Job: the first segment of a large prosthetic finger, round its motor. Datum is the knuckle axis, X to the tip, Z to the back.

- Gearmotor, 10 mm across: axis at Z 13.3, X -3.8 to 38.1, then 1.6 mm terminals in sealant 6 mm across and 2.2 mm high. It must carry no load.
- Bracket face at X -2.55, 16.5 mm wide, up to Z 20.1: M2 threads at Y ±6.5, Z 5.3; 2.2 mm through holes at Y ±6.2, Z 17 in a 3.2 mm wall; 2.5 mm sockets, 1.4 deep, at Y ±6, Z 8.9.
- Middle joint at X 49, Z 10.5: a 2.5 mm pin turns in your part, with a drum 3.5 mm wide and 8.2 mm across inside and cheeks 8.9 mm apart outside. A spring's 1 mm pin sits at X 51.8, Z 15.3.
- A 1 mm tendon passes under the motor and over a 2.5 mm roller, 3.5 mm wide on a 1 mm pin, at X 38.5, Z 4.2. Two wires need their own lane.
- Closed, the underside at Z 3.3 stops on a 9 mm wide block, X 5.2 to 9.5.
- The block's nose, radius 4.5, turns about the datum inside your rear end. In its middle sits a gear, 6 mm wide with a radius of 8.1, cut flat at X 4.2 when the finger is open. Beside the nose, the bracket's lugs reach up to Z 3.3.

Loads: 245 N upward at X 17; 50 N downward at the joint. 400 a year.

The segment is a beam with a motor inside, so I mould it in 30 % glass-filled nylon: stiff, light and quick to make in this intricate shape.

A flange tapers into a tube of 12.8 mm over a 10.5 mm bore. That leaves a 1.15 mm wall and 0.25 mm round the motor, in which the tube can sag without loading it.

Upward, the two lower M2 screws hold: 245 N x 19.6 mm over 14.8 mm is 160 N each. Downward, two thread-forming screws from behind take about 110 N each. Pegs carry the shear.

A keel under the tube holds tendon and wires, parted by a rib that draft thickens from 0.85 mm at the rear to 1.45 mm in front, and thickens where it lands on the block. In front, two ears of about 2.2 mm carry the joint's pin.

One core leaves to the rear and one to the front, with 0.6 degrees of draft. Draft would spoil the motor's fit and the joint's, so those two bores are drilled afterwards.

The part in build123d (millimetres):

```python
"""Long housing."""

import math
from build123d import *

LONG, SHORT = 49, 41  # knuckle axis to middle joint
GLUE_PLAY = 0.1  # pin in nylon, pushed in dry and glued at its ends
PRINT_PLAY = 0.3  # by which the rear mouth is wider than the bracket's fork
LEAD_IN = 0.3  # chamfer of the pegs' ends
DRAFT = 0.6  # degrees, on the moulded housings
SLOPE = math.tan(math.radians(DRAFT))
M2, M25, M3 = 2, 2.5, 3
DRILL_POINT = 0.3  # of the diameter, at 118 degrees
CLEARANCE = {M2: 2.2, M25: 2.9, M3: 3.4}  # ISO 273
M2_HEAD_ROOM = 4.2
JOINT_PIN_D = 2.5
JOINT_PLAY = 0.1
SMALL_PIN_D = 1
MODULE = 0.6
SECTOR_TEETH = 25
WORM_PITCH_D = 7
WORM_X = -(MODULE * SECTOR_TEETH + WORM_PITCH_D) / 2
MOTOR_LENGTH = {LONG: 41.8, SHORT: 34.2}  # with the gearhead
MOTOR_X, MOTOR_Z = WORM_X + 7.25, 13.3  # the gearhead's face and axis
BRACKET_WIDTH = 16.5
BRACKET_CROWN, CROWN_R = 20.1, 3.5
FACE_X = MOTOR_X + 1.2
FORK_WIDTH = 9.1
SCREW_Y, HOUSING_SCREW_Z = 6.5, 5.3
CROWN_SCREW_Y = 6.2
CROWN_SCREW_Z = 17
PEG_Y, PEG_Z, PEG_D, PEG_LENGTH = 6, 8.9, 2.35, 1.2  # two pegs locate the housing and take its shear
BLOCK_WIDTH = 9
CHIN_END = 9.5
FLANGE_X, FLANGE_LOW, SEAT_TOP = MOTOR_X + 8, 3.5, 8.5  # the seats of the two lower screws
NECK_X, NECK_END, NECK_LOW = 1.5, 11, 10  # between these the flange tapers into the tube
PILOT_D, PILOT_DEPTH = 1.6, 6.6  # for the thread-forming crown screws
TUBE_R, TUBE_END, MOTOR_BORE = 6.4, 7.2, 10.5  # the tube ends so far short of the middle joint; bent by 25 kg it stays clear of the motor
TAG_ROOM_D, TAG_ROOM, TAG_WAY = 6.4, 2.5, 3.6  # behind the motor; it takes the terminals at any angle
KEEL_X, KEEL_LOW, KEEL_R, CHIN_PAD = 5.2, 3.3, 2.8, 4  # as wide as the block
CHANNEL_WIDTH, CHANNEL_LOW, CHANNEL_END = 7.3, 4.2, 12.4  # it ends so far short of the middle joint
RIB_THICK, RIB_TOP = 0.85, 7.6  # parts the tendon's lane from the wires'
MOUTH_WIDTH, MOUTH_X, MOUTH_TOP = 7.6, 9.5, 6.2  # leads tendon and wires in from the block's cheeks
MIDDLE_Z = 10.5
EAR_R, EAR_WIDTH, EAR_GAP, EAR_LOW = 7, 8.4, 3.9, 7
ROLLER_BACK, SLOT_BACK, ROLLER_Z, ROLLER_BOSS_R = 10.5, 15, 4.2, 1.7  # behind the middle joint
DRUM_R = 4.1
HOOK_R, HOOK_ANGLE = 5.5, 60  # the spring's pin in the fork


def polar(radius, degrees):
    return radius * math.cos(math.radians(degrees)), radius * math.sin(math.radians(degrees))


LOW, HIGH = (Align.CENTER, Align.CENTER, Align.MIN), (Align.CENTER, Align.CENTER, Align.MAX)


def crown_outline(low, grow=0.0, size=(BRACKET_WIDTH, BRACKET_CROWN, CROWN_R)):
    """The round-shouldered section of the knuckle, from height low upward; size is its width, top and shoulder radius."""
    with BuildSketch() as outline:
        with Locations((0, low)):
            Rectangle(size[0] + 2 * grow, size[1] + grow - low, align=(Align.CENTER, Align.MIN))
        fillet(outline.vertices().group_by(Axis.Y)[-1], size[2] + grow)
    return outline.sketch


def pair(y, z):
    return (y, z), (-y, z)


def motor_end(length):
    return MOTOR_X + MOTOR_LENGTH[length] + 0.3


def housing_neck(grow=0.0):
    """The flange, and its taper into the tube."""
    flange, end = crown_outline(FLANGE_LOW, grow), crown_outline(NECK_LOW, grow - 0.3, (2 * TUBE_R, MOTOR_Z + TUBE_R, TUBE_R - 0.1))
    with BuildPart() as neck:
        loft([Plane.YZ.offset(x) * outline for x, outline in ((MOTOR_X, flange), (NECK_X, flange), (NECK_END, end))], ruled=True)
    return neck.part


def housing_blank(length):
    """The outside: a flange that tapers into the tube, a keel under both, and the fork of the middle joint."""
    end, roller, hook = length - TUBE_END, (length - ROLLER_BACK, ROLLER_Z), polar(HOOK_R, HOOK_ANGLE)
    neck = housing_neck()
    with BuildPart() as blank:
        add(neck)
        with Locations((MOTOR_X, 0, FLANGE_LOW)):
            Box(FLANGE_X - MOTOR_X, BRACKET_WIDTH, SEAT_TOP - FLANGE_LOW, align=(Align.MIN, Align.CENTER, Align.MIN))
        with Locations((FLANGE_X, 0, 0)):  # way for the lower screws' heads
            Box(NECK_END, BRACKET_WIDTH, HOUSING_SCREW_Z + M2_HEAD_ROOM / 2, align=(Align.MIN, Align.CENTER, Align.MIN), mode=Mode.SUBTRACT)
        split(bisect_by=Plane.YZ.offset(FACE_X), keep=Keep.TOP)
        with Locations(Plane.YZ.offset(FACE_X)), Locations(*pair(PEG_Y, PEG_Z)):
            Cylinder(PEG_D / 2, PEG_LENGTH, align=HIGH)
        chamfer(blank.edges().group_by(Axis.X)[0], LEAD_IN)
        with BuildSketch(Plane.YZ):
            with Locations((0, MOTOR_Z)):
                Circle(TUBE_R)
            with Locations((0, KEEL_LOW)):
                RectangleRounded(BLOCK_WIDTH, MOTOR_Z - KEEL_LOW, KEEL_R, align=(Align.CENTER, Align.MIN))
        extrude(amount=end)
        with Locations((KEEL_X, 0, KEEL_LOW)):  # lands on the block's chin
            Box(CHIN_END - KEEL_X, BLOCK_WIDTH, CHIN_PAD, align=(Align.MIN, Align.CENTER, Align.MIN))
        with BuildSketch(Plane.XZ):
            with Locations((length, MIDDLE_Z)):
                Circle(EAR_R)
            Polygon((roller[0], ROLLER_Z), (end + 0.4, ROLLER_Z), (end + 0.4, EAR_LOW), (length, EAR_LOW), (length, MIDDLE_Z + EAR_R - 0.1), (roller[0], MIDDLE_Z + EAR_R), align=None)
            with Locations(roller):
                Circle(ROLLER_BOSS_R)
        extrude(amount=EAR_WIDTH / 2, both=True)
        with BuildSketch(Plane.XZ):  # room for the tip when it is curled
            Polygon((end - 2.5, KEEL_LOW - 1), (end + 0.4, KEEL_LOW - 1), (end + 0.4, EAR_LOW), align=None)
        extrude(amount=TUBE_R, both=True, mode=Mode.SUBTRACT)
        with Locations(Plane.XZ), Locations(roller, (length + hook[0], MIDDLE_Z + hook[1])):
            Hole((SMALL_PIN_D + GLUE_PLAY) / 2)
    return blank.part


def housing_core(length):
    """The room that opens to the rear: for the motor, the block's cheeks, the tendon's and the wires' lanes, and the four screws."""
    rear, rib_end = Plane.YZ.offset(MOTOR_X), length - SLOT_BACK
    with BuildPart() as core:
        with BuildSketch(rear), Locations((0, MOTOR_Z)):
            Circle(MOTOR_BORE / 2 - 0.15)
        extrude(amount=motor_end(length) - MOTOR_X, taper=DRAFT)
        with Locations(Plane.YZ.offset(motor_end(length))), Locations((0, MOTOR_Z)):
            Cylinder(TAG_ROOM_D / 2, TAG_ROOM, align=LOW)
        with BuildSketch(rear), Locations((0, CHANNEL_LOW)):
            RectangleRounded(CHANNEL_WIDTH, MOTOR_Z - CHANNEL_LOW, KEEL_R - 1, align=(Align.CENTER, Align.MIN))
        extrude(amount=length - CHANNEL_END - MOTOR_X, taper=DRAFT)
        with BuildSketch(Plane.YZ.offset(length - CHANNEL_END)), Locations((0, CHANNEL_LOW + 0.8)):  # the tendon goes on to the roller, the wires to the terminals
            Rectangle(TAG_WAY, MOTOR_Z - CHANNEL_LOW, align=(Align.CENTER, Align.MIN))
        extrude(amount=motor_end(length) + TAG_ROOM - length + CHANNEL_END, taper=DRAFT)
        with BuildSketch(rear):
            RectangleRounded(FORK_WIDTH + PRINT_PLAY, MOUTH_TOP + 0.1, 0.8, align=(Align.CENTER, Align.MIN))
        extrude(amount=KEEL_X - MOTOR_X, taper=DRAFT)
        for x, width, rise in ((KEEL_X, MOUTH_WIDTH, 0.2), (MOUTH_X, CHANNEL_WIDTH - 2.5, 0.5)):
            with BuildSketch(Plane.YZ.offset(x)), Locations((0, (CHANNEL_LOW + MOUTH_TOP) / 2)):
                Rectangle(width, MOUTH_TOP - CHANNEL_LOW - 2 * rise)
        loft()
        with BuildSketch(Plane.YZ.offset(KEEL_X)):
            Rectangle(RIB_THICK, RIB_TOP, align=(Align.CENTER, Align.MIN))
        extrude(amount=rib_end - KEEL_X, taper=-DRAFT, mode=Mode.SUBTRACT)
        with Locations(rear):
            with Locations(*pair(SCREW_Y, HOUSING_SCREW_Z)):
                Cylinder(CLEARANCE[M2] / 2, FLANGE_X - MOTOR_X, align=LOW)
            with Locations(*pair(CROWN_SCREW_Y, CROWN_SCREW_Z)):
                Cylinder(PILOT_D / 2, PILOT_DEPTH, align=LOW)
    return core.part


def housing_slot(length):
    """The room that opens to the front: for roller, tendon, tip core and spring."""
    start, back, front, roof = length - SLOT_BACK, length - DRUM_R - 0.5, length + 2 * EAR_R, MIDDLE_Z - 2
    with BuildPart() as slot:
        with BuildSketch(Plane.XZ):
            Polygon((start, 0), (front, 0), (front, 2 * MOTOR_Z), (back, 2 * MOTOR_Z), (back, roof + SLOPE * (back - start)), (start, roof), align=None)
        extrude(amount=EAR_GAP, both=True)
        with BuildSketch():
            half = [(x, EAR_GAP / 2 + SLOPE * (x - length)) for x in (start, front)]
            Polygon(*((x, -y) for x, y in half), *half[::-1], align=None)
        extrude(amount=2 * MOTOR_Z, mode=Mode.INTERSECT)
    return slot.part


length = LONG

blank, core, slot = housing_blank(length), housing_core(length), housing_slot(length)
with BuildPart() as shell:
    add(blank)
    add([core, slot], mode=Mode.SUBTRACT)
    with BuildSketch(Plane.XZ), Locations((0, MOTOR_Z)):
        Polygon((MOTOR_X, 0), (motor_end(length) + DRILL_POINT * MOTOR_BORE, 0), (motor_end(length), MOTOR_BORE / 2), (MOTOR_X, MOTOR_BORE / 2), align=None)
    revolve(axis=Axis((0, 0, MOTOR_Z), (1, 0, 0)), mode=Mode.SUBTRACT)
    with Locations(Plane.XZ), Locations((length, MIDDLE_Z)):
        Hole((JOINT_PIN_D + JOINT_PLAY) / 2)

result = shell.part
```
